This rod carries 1,250 A and the drive's motion into a vacuum interrupter. Stations run outward from the closed contact faces.

- 32 mm: back of the contact carrier, with a 10 mm hole, 9 mm of it free.
- 63.5 mm: inner end of the bellows, whose plain cuff has a 48 mm bore, 2.5 mm long. A 0.8 mm sheet shield with a 32.2 mm hole sits against the same shoulder, on its inner side.
- 109 to 148.5 mm: guide, bore 40 mm with two flats 36 mm apart.
- 151 mm: outer face of the collar.
- Outer end: an M16 x 2 stud enters up to 25 mm and clamps a flexible link. Provide a spanner hold.
- Force 3,000 N inward; stroke 12 mm, overshoot 3 mm. Stop against the guide at 16.5 mm, not before.
- Show 3 mm of contact wear at the collar.
- Nothing may leak through.
- 6,000 a year.

Current and vacuum both call for oxygen-free copper. The stem is turned from bar, and the flats are milled from one zero so that they stay parallel.

The 32 mm neck runs at 1,250 / 800 = 1.6 A/mm². At 63.5 mm it steps out to a seat of 47.8 mm, 3 mm long, which takes the bellows' cuff on its rim and the shield on its face.

The guided length is 39.9 mm across, with flats 35.94 mm apart: 0.1 mm of play on the rounds and 0.06 mm on the flats, which check twist. The flats begin at 92.5 mm, so their ends meet the guide after 16.5 mm. Outside the collar they fit a 36 mm spanner.

The M16 thread is 28 mm deep and blind, so the vacuum stays shut. The end face leaves a ring of 730 mm² for the link: 1.7 A/mm². A V-mark 0.3 mm deep on each flat, at 154 mm, reaches the collar after 3 mm of wear.

The model, in CadQuery:

```python
"""Moving stem. The drive rod bolts the breaker's flexible link on the silvered end face."""

from math import radians, tan
import cadquery as cq

STROKE, EROSION = 12, 3  # contact gap, and wear of both discs together
OVERTRAVEL, SCATTER = 3, 1.5  # the breaker's overshoot on opening, and the brazed stack's error in length
TRAVEL = STROKE + OVERTRAVEL + SCATTER
BRAZE = 0.2  # play of a brazed spigot, on its diameter
EDGE = 0.5  # usual chamfer
NECK_Z = 44
INSULATOR_L = 85
SKIRT_T = 1.5
REGISTER = 0.5  # depth of the recess that takes a neck or a cap
CAP_H = 8
CAP_T = 2
SPIGOT_D = 10
DISC_T = 5
CUP_H = 27
BELLOWS_BORE = 48
BELLOWS_L = 73.5
CUFF_L = 2.5  # plain end of the bellows, lap brazed on a spigot of stem or collar
CUFF_SEAT_D, CUFF_SEAT_L = BELLOWS_BORE - BRAZE, CUFF_L + EDGE
MOVING_D, STUB_L, STUB_EDGE = 40, 14, 2.5
MOVING_FLATS = 36
MOVING_NECK_D = 32
STEM_SPIGOT = 8
MARK_DEPTH = 0.3
THREAD = 16
PITCH = 2
MOVING_THREAD_L = 28
DRILL_PAST = 7
DRILL_POINT = 140
COLLAR_L = 12
RECESS_DEPTH = 6
GUIDE_L = 36
GUIDE_PLAY, KEY_PLAY = 0.1, 0.06  # on the rounds; on the flats and keys
INSULATOR_Z = NECK_Z + SKIRT_T - REGISTER
INSULATOR_END = INSULATOR_Z + INSULATOR_L
CAP_Z = INSULATOR_END + SKIRT_T - REGISTER
CAP_TOP = CAP_Z + CAP_H
CAP_FLOOR = CAP_TOP - CAP_T
BELLOWS_Z = CAP_FLOOR - BELLOWS_L
COLLAR_END = CAP_TOP + COLLAR_L
GUIDE_Z = COLLAR_END - RECESS_DEPTH
STEM_Z = DISC_T + CUP_H
STEM_TIP = STEM_Z - STEM_SPIGOT
FLATS_Z = GUIDE_Z - GUIDE_L - TRAVEL  # the flats' ends save the bellows in handling; the breaker stops short of them
MOVING_END = COLLAR_END + STUB_L


def stem(inner_d, step_z, outer_d, end_z, end_edge, thread_l):
    """A stem: the carrier's spigot, two diameters, and a blind thread in its terminal."""
    spigot_r, core_r = (SPIGOT_D - BRAZE) / 2, (THREAD - PITCH) / 2
    floor_z, point = end_z - thread_l - DRILL_PAST, core_r / tan(radians(DRILL_POINT / 2))
    return (
        cq.Workplane("XZ")
        .polyline([
            (0, STEM_TIP), (spigot_r - EDGE, STEM_TIP), (spigot_r, STEM_TIP + EDGE), (spigot_r, STEM_Z),
            (inner_d / 2, STEM_Z), (inner_d / 2, step_z), (outer_d / 2, step_z),
            (outer_d / 2, end_z - end_edge), (outer_d / 2 - end_edge, end_z),
            (core_r, end_z), (core_r, floor_z), (0, floor_z - point),
        ])
        .close()
        .revolve(360, (0, 0, 0), (0, 1, 0))
        .faces(">Z")
        .workplane(origin=(0, 0, end_z))
        .cskHole(THREAD, THREAD + 2 * EDGE, 90, depth=thread_l)
    )


def flats(across, from_z, length):
    """What two flats take off a stem."""
    return (
        cq.Workplane("XY", origin=(0, 0, from_z))
        .pushPoints([(0, -0.75 * across), (0, 0.75 * across)])
        .rect(across, across / 2)
        .extrude(length)
    )


across = MOVING_FLATS - KEY_PLAY
rod = stem(MOVING_NECK_D, BELLOWS_Z, MOVING_D - GUIDE_PLAY, MOVING_END, STUB_EDGE, MOVING_THREAD_L)

# spigot for the bellows' inner cuff
cuff_seat = (
    cq.Workplane("XY", origin=(0, 0, BELLOWS_Z))
    .circle(CUFF_SEAT_D / 2)
    .extrude(CUFF_SEAT_L)
    .faces(">Z")
    .edges()
    .chamfer(EDGE)
)
rod = rod.union(cuff_seat)

rod = rod.cut(flats(across, FLATS_Z, MOVING_END - FLATS_Z))  # for the guide and an ISO 272 spanner of 36

# wear mark on each flat: the discs are spent when it reaches the collar's face
marks = (
    cq.Workplane("YZ", origin=(0, 0, COLLAR_END + EROSION))
    .rarray(across, 1, 2, 1)
    .polygon(4, 2 * MARK_DEPTH)
    .extrude(MOVING_D / 2, both=True)
)
result = rod.cut(marks)
```
